- Where a lift's cross shaft leaves its gas-filled housing, this part holds the shaft's bearing and seals in the wall.
- Datum: the wall's outer face on the shaft's axis; distances inward are negative.
- Wall: 9 mm thick, bore 27 mm, outer mouth chamfered to 29.7 mm; three M3 threads on a radius of 17.3 mm, 5.8 mm deep. The flat face ends 21.5 mm above the axis.
- Bearing 15 × 24 × 5: from −9 to −4, put in from inside.
- Two lip seals 15 × 21 × 3, back to back, just outside the bearing.
- An O-ring of 27 mm bore and 1 mm cord seals the part to the wall.
- An arm swings past at +5.5 mm.
- Load: 670 N radial on the bearing when the lift's clutch slips; gas at 1 bar from inside, 10 m of water from outside.
- 300 a year.

Bearing and seals are bored in one clamping, so the lips run true to the shaft. That makes it a turned part. 6061 is strong enough: 670 N over the bearing's 24 × 5 mm is about 6 N/mm².

From inside, the bore steps down: 23.99 mm for a light press on the bearing, 21 mm for both seals, and 16 mm through the outer rim. The 0.9 mm rim stops the seals and shields the lip from coarse grit.

A 26.95 mm spigot fills the wall's bore over its full 9 mm. Round the bearing its wall is only 1.5 mm thick, but there the housing backs it.

The flange is 42 mm across, half a millimetre inside the flat's upper end, and 3 mm thick. It presses the O-ring into the chamfered mouth, so no groove is needed. The three screws are countersunk flush, and the arm passes with 2.5 mm to spare.

The part in build123d (millimetres):

```python
"""Bearing cap. Holds a 6802 bearing and two lip seals, back to back behind its rim; z counts outward from the housing's middle plane, so the wall's outer face lies at z = 37."""

from collections import namedtuple
from math import cos, dist, radians, sin, tan
from build123d import *

HOUSING_Y = 37
HOUSING_WALL = 9
CAP_D, CAP_T, CAP_SCREW_R, CAP_SPIGOT_D = 42, 3, 17.3, 27
CAP_IN = HOUSING_Y - HOUSING_WALL
CLEARANCE = {1.6: 1.8, 2: 2.4, 2.5: 2.9, 3: 3.4, 4: 4.5, 5: 5.5, 6: 6.6}
SUNK_HEAD = {1.6: 3.0, 2: 4.48, 3: 6.72, 4: 8.96, 5: 11.2}  # ISO 10642
SEAT = 0.01
RUN, FLOAT, LEAD_IN = 0.05, 0.2, 0.4  # running clearance, end float of a shaft between its bearings, entry chamfer
X, Y, Z = Vector(1, 0, 0), Vector(0, 1, 0), Vector(0, 0, 1)
CUT = Mode.SUBTRACT


def aim(at, way, zero=None):
    """A place whose z axis points along way."""
    way = Vector(way).normalized()
    return Location(Plane(origin=at, z_dir=way, x_dir=zero or (Y if abs(way.X) > 0.9 else X - way * way.X)))


def polar(r, angle):
    return r * cos(radians(angle)), r * sin(radians(angle))


def circle_of(r, count, start=0):
    return [polar(r, start + 360 * k / count) for k in range(count)]


def outline(points):
    """A polygon; a third number rounds that corner."""
    with BuildSketch() as sketch:
        Polygon(*[p[:2] for p in points], align=None)
        for u, v, r in [p for p in points if len(p) == 3]:
            fillet(sketch.vertices().sort_by_distance((u, v, 0))[0], r)
    return sketch.sketch


def turn(profile, plane=Plane.XZ, axis=Axis.Z, mode=Mode.ADD):
    """Revolves a half section of (radius, station) points."""
    revolve(plane * outline(profile), axis, mode=mode)


Holes = namedtuple("Holes", "points way d depth core end through flat fit sink pitch")
HOLES = []  # the part's hole table
POINT = tan(radians(20))  # drills have 140 degree points


def cut_holes(h):
    r, core = h.d / 2, h.core / 2
    wall = [(h.sink / 2, 0), (r, h.sink / 2 - r)] if h.sink else [(r, 0)]
    wall += [(r, h.depth)] + ([(core, h.depth), (core, h.end)] if h.end > h.depth else [])
    section = [(0, 0), *wall, (0, h.end if h.through or h.flat else h.end + core * POINT)]
    cutter = Solid.revolve(Face(Wire.make_polygon([(u, 0, v) for u, v in section])), 360, Axis.Z)
    add([aim(p, h.way) * cutter for p in h.points], mode=CUT)


def hole(points, way, d, depth, through=False, flat=False, fit=False, sink=0, pitch=None):
    """Holes from points along way. flat: a flat bottom; fit: reamed or bored; sink: diameter of a 90 degree mouth; pitch: tapped."""
    core, end = d, depth
    if pitch:
        core, end = d - pitch, depth if through else depth + 2 * pitch
    elif fit and not (through or flat):
        core, end = round(d - 0.2, 1), depth + 0.8
    HOLES.append(Holes([tuple(p) for p in points], tuple(way), d, depth, core, end, through, flat, fit, sink, pitch))
    cut_holes(HOLES[-1])


def countersunk(points, way, size, depth):
    hole(points, way, CLEARANCE[size], depth, through=True, sink=SUNK_HEAD[size])


def on_z(points, z):
    return [(u, v, z) for u, v in points]


def rod(*steps, start=0.0, bore=0):
    """The half section of a stepped shaft from start: (diameter, to station[, chamfer before[, chamfer after[, its length, for a cone]]]) for each step; a negative chamfer fills the corner."""
    points, z = [(bore / 2, start)], start
    for d, to, *ends in steps:
        before, after, cone = (*ends, 0, 0, 0)[:3]
        points += [(d / 2 - before, z), (d / 2, z + before)] if before else [(d / 2, z)]
        points += [(d / 2, to - (cone or abs(after))), (d / 2 - after, to)] if after else [(d / 2, to)]
        z = to
    return distinct(points + [(bore / 2, z)])


def tube(outside, inside, start=0.0):
    """The half section of a bored piece; both lists of steps run from start, as for rod."""
    points, z = [], start
    for d, to, *ends in inside:
        before, after, cone = (*ends, 0, 0, 0)[:3]
        points += [(d / 2 + before, z), (d / 2, z + before)] if before else [(d / 2, z)]
        points += [(d / 2, to - (cone or after)), (d / 2 + after, to)] if after else [(d / 2, to)]
        z = to
    return distinct(rod(*outside, start=start)[1:-1] + points[::-1])


def distinct(points):
    return [p for p, q in zip(points, [None, *points]) if q is None or dist(p, q) > 1e-6]


CAP_SCREWS = circle_of(CAP_SCREW_R, 3, 90)
CAP_SEALS = CAP_IN + 5 + FLOAT / 2
CAP_PROFILE = tube([(CAP_SPIGOT_D - RUN, HOUSING_Y, LEAD_IN), (CAP_D, HOUSING_Y + CAP_T, 0, 0.5)],
                   [(24 - SEAT, CAP_SEALS, LEAD_IN), (21, CAP_SEALS + 6, 0.3), (16, HOUSING_Y + CAP_T)], CAP_IN)

with BuildPart() as cap:
    turn(CAP_PROFILE)
    countersunk(on_z(CAP_SCREWS, HOUSING_Y + CAP_T), -Z, 3, CAP_T)

result = cap.part
```
